At each corner of the rover a bracket joins the end cover to the side plate. This is one hand: 600 a year, and as many mirrored.

With x from mid-length, y from the centre plane and z from the ground, the side plate's inner face is at y = 98.8, and M4 screws come through it at (x 105, z 153) and (x 156, z 71). The cover is 1 mm thick. Its outside runs through (152, 50), (170, 68), (170, 115), (115, 162) and (90, 162) in x and z. Its M4 screws, all at y = 88, enter from outside: down at x = 100, square to the slope at (143, 138), and lengthwise at z = 106.

Behind the nose, from z = 77 to 112, lies a 2.5 mm plate that passes on 100 N when the bumper is pushed in the middle, and about 220 N when it is pushed at this end. A moving motor carrier fills the space inside x = 127 up to z = 122.

Three screw directions and a side plate meet here, which suits one flat web with three folded tabs. I laser cut it from 1.5 mm HC340LA steel and zinc plate it, as it is hidden. The web is a band that follows the cover's line and so stays clear of the motor carrier. All screws come from outside, so its two holes and the three in the tabs are 5.4 mm for M4 clinch nuts.

The tabs reach 18 mm in from the side plate. Two are 14 mm wide, enough for a nut. The third lies behind the bumper's plate and is 36 mm long, so it backs that plate over its full height.

The push at this end sets the sheet. If the 220 N arrives at this tab's free edge, 15 mm from the bend, the stress is 220 × 15 / 13.5 = 244 MPa, against a yield of about 340 MPa. The 100 N makes 111 MPa there. In 1.2 mm DC01 the 220 N would bend the tab: 3,432 / 8.64 = 397 MPa, over 40% above the 280 MPa at which DC01 yields at most. I want this corner pushed on the first rover.

The model, in build123d:

```python
"""Corner bracket. Its long tab lies behind the bumper's plate, the two short ones behind the cover.

The bracket is drawn lying on its web: x is from mid-length, y is the height above the ground,
and z runs from the side plate's inner face toward the centre plane.
"""

import math
from build123d import *

THIN = 1.0
STEEL = 1.2  # the side plate
SHEET = 1.5  # this bracket, in HC340LA: a push at the bumper's end would bend the long tab in 1.2 mm DC01
CLINCH_HOLE = {2.5: 4.2, 3: 4.2, 4: 5.4}
HALF_W = 100
TOP = 162
BOTTOM = 50
COVER_X = 90  # inner edge of a cover's top strip
SLOPE_X = 115
NOSE_X = 170
CHIN_X = 152
NOSE_TOP = 115
NOSE_LOW = 68
COVER_LINE = [(CHIN_X, BOTTOM), (NOSE_X, NOSE_LOW), (NOSE_X, NOSE_TOP), (SLOPE_X, TOP), (COVER_X, TOP)]
SLOPE = math.degrees(math.atan2(TOP - NOSE_TOP, NOSE_X - SLOPE_X))
INNER_W = HALF_W - STEEL
COVER_SCREW_Y = 88
TOP_SCREW_X = 100
SLOPE_SCREW = 37  # down the slope
NOSE_SCREW_Z = 106
CORNER_SCREWS = [(105, 153), (156, 71)]
TAB_REACH = 18
TAB_W = 14
CORNER_WEB = 17
BAR_Z = 89
BACKING_T = 2.5
BACKING_HALF = 12  # from the bumper bar's axis down to the plate's lower edge


def inset(points, t):
    """The line that runs t to the left of an open line of straights."""
    corners = [Vector(p) for p in points]
    lefts = [Vector(0, 0, 1).cross((b - a).normalized()) for a, b in zip(corners, corners[1:])]
    pairs = zip(lefts[:1] + lefts, lefts + lefts[-1:])
    return [tuple(p + (m + n) * (t / (1 + m.dot(n))))[:2] for p, (m, n) in zip(corners, pairs)]


def folded(points, t):
    """Section of a sheet that lies to the left of a line, bent to an inside radius of t."""
    other = inset(points, t)
    with BuildSketch() as section:
        Polygon(*points, *other[::-1], align=None)
        for k in range(1, len(points) - 1):
            turns_left = (Vector(points[k]) - Vector(points[k - 1])).cross(Vector(points[k + 1]) - Vector(points[k])).Z > 0
            for corner, outside in ((points[k], turns_left), (other[k], not turns_left)):
                fillet(section.vertices().sort_by_distance(corner)[0], 2 * t if outside else t)
    return section.sketch


def flange(a, b, t, reach, corner=2):
    """A flange folded up from the edge a to b of a sheet that lies on XY, to the left of that edge."""
    along = Vector(b) - Vector(a)
    across = Plane(origin=a, x_dir=along.cross(Vector(0, 0, 1)), z_dir=-along)
    with BuildPart() as lip:
        with BuildSketch(across):
            add(folded([(-t, 0), (2 * t, 0), (2 * t, reach)], t))
        extrude(amount=-along.length)
        if corner:
            fillet(lip.edges().group_by(Axis.Z)[-1].sort_by(SortBy.LENGTH)[:2], corner)
    return lip.part


def on_slope(down, y=0):
    """A place on the cover's slope, that far down from its top edge; z points out of the cover."""
    return Pos(SLOPE_X, y, TOP) * Rot(0, SLOPE, 0) * Pos(down, 0, 0)


def cover_screw_places(y):
    return [Pos(TOP_SCREW_X, y, TOP), on_slope(SLOPE_SCREW, y), Pos(NOSE_X, y, NOSE_SCREW_Z) * Rot(0, 90, 0)]


def tab_places(y):
    """Where the cover's screws meet the tabs of a corner bracket."""
    return [at * Pos(0, 0, -depth) for at, depth in zip(cover_screw_places(y), (THIN, THIN, THIN + BACKING_T))]


nose = [(NOSE_X - BACKING_T, NOSE_LOW - BACKING_T), (NOSE_X - BACKING_T, NOSE_TOP + BACKING_T * math.tan(math.radians(SLOPE)))]
edge = inset([COVER_LINE[0], *nose, *COVER_LINE[3:]], THIN + 2 * SHEET)
back = inset(COVER_LINE, THIN + CORNER_WEB)
low, front = CORNER_SCREWS[1][1] - 7, TOP_SCREW_X - TAB_W / 2
outline = [(edge[1][0] - 5, low), edge[1], edge[2], edge[3], (front, edge[3][1]), (front, back[3][1]), back[3], back[2], (back[1][0] - 2, low)]
with BuildPart() as bracket:
    with BuildSketch():
        Polygon(*outline, align=None)
        with Locations(CORNER_SCREWS):
            Circle(CLINCH_HOLE[4] / 2, mode=Mode.SUBTRACT)
    extrude(amount=SHEET)
    for seat, below in zip(tab_places(0), (TAB_W / 2, TAB_W / 2, NOSE_SCREW_Z - BAR_Z + BACKING_HALF)):
        out = Plane(seat).z_dir
        out = Vector(out.X, out.Z)
        middle, along = Vector(seat.position.X, seat.position.Z) - out * (2 * SHEET), Vector(0, 0, 1).cross(out)
        add(flange(middle - along * below, middle + along * (TAB_W / 2), SHEET, TAB_REACH))
        with Locations(Plane(middle + out * (2 * SHEET) + Vector(0, 0, INNER_W - COVER_SCREW_Y), z_dir=out)):
            Cylinder(CLINCH_HOLE[4] / 2, 4 * SHEET, mode=Mode.SUBTRACT)

result = bracket.part
```
